This is the lower chord of the right side truss in a crewed multirotor; the upper chord lies 152 mm above it. Positions are y in mm, aft positive.

- Nose arm's leads drop as far aft as y = -601; nose gussets, 30.3 apart, hold the chord's front end as far as -515.
- Gusset pairs at -420, 420 and 1260 (outer faces ±17) stand on its top.
- Diagonals meet its top at -210, 210, 630 and 1050.
- Cross bearers weld to its inner face at -253, 98 and 372.
- Landing legs push up at -580, -203, 632 and 1225, up to 1.7 kN each.
- Four battery trays hang on its inner face, each on two M5 bolts through the chord, 50 either side of -345, -160, -5 and 545.

Rotor thrust loads it lengthwise with up to 3.7 kN. Five a year.

A straight welded chord with flat faces for its neighbours calls for square tube: 30 × 30 × 1.5 mm 6061-T6, sawn and drilled. It fits between the nose gussets with 0.15 mm on each side, and the other gussets stand on its flat top.

It runs from y = -595, just behind the dropping leads, to 1290, past the last gussets: 1,885 mm.

The weakest section is at a tray bolt, where the holes leave about 150 mm². There 3.7 kN gives 25 MPa, low enough for metal softened by welding. The legs stand under the diagonals' feet or at the gussets, so their push doesn't have to bend a free length of tube.

Tightening a bolt across the hollow tube would pull its walls in. Each of the eight bolt holes is therefore 5.3 mm right through and opened to 8 mm in the inner wall only. A crush sleeve goes in from there and stands on the outer wall.

The model, in CadQuery:

```python
"""Right lower longeron."""

import cadquery as cq

NOSE_Y = -1175
PITCH = 840  # from one side rotor to the next
SIDE_Y = [-PITCH / 2, PITCH / 2, 1.5 * PITCH]
ARM_ROOT = 555
SLEEVES = {8: (12, 8.4), 5: (8, 5.3)}  # a crush sleeve stands round each bolt through a tube: its hole and its bore
TUBE, TUBE_T, TUBE_R = 30, 1.5, 1  # square tube of the lattice
TUBE_START = ARM_ROOT + 25  # the upper motor's leads rise through this gap
LONGERON_Y = (NOSE_Y + TUBE_START, SIDE_Y[2] + 30)
TRAYS = [(-345, 1), (-160, -1), (-5, 1), (545, -1)]  # y, and the side of the switch box
TRAY_BOLT_Y = 50


def sleeved(tube, bolt, plane, places):
    """Bolt holes through a lattice tube, opened up in the near wall for a sleeve that stands on the far one."""
    hole, bore = SLEEVES[bolt]
    return (
        tube.copyWorkplane(plane)
        .pushPoints(places)
        .circle(bore / 2)
        .cutBlind(-TUBE)
        .copyWorkplane(plane)
        .pushPoints(places)
        .circle(hole / 2)
        .cutBlind(-4)
    )


def box_tube(plane, start, end, width=TUBE, height=TUBE, wall=TUBE_T):
    profile = (
        cq.Sketch()
        .rect(width, height)
        .vertices()
        .fillet(TUBE_R)
        .reset()
        .rect(width - 2 * wall, height - 2 * wall, mode="s")
    )
    return cq.Workplane(plane).workplane(offset=start).placeSketch(profile).extrude(end - start)


lower_longeron_holes = [(y + way * TRAY_BOLT_Y, 0) for y, _ in TRAYS for way in (-1, 1)]

result = sleeved(
    box_tube("ZX", *LONGERON_Y),
    5,
    cq.Workplane("YZ", origin=(TUBE / 2, 0, 0)),
    lower_longeron_holes,
)
```
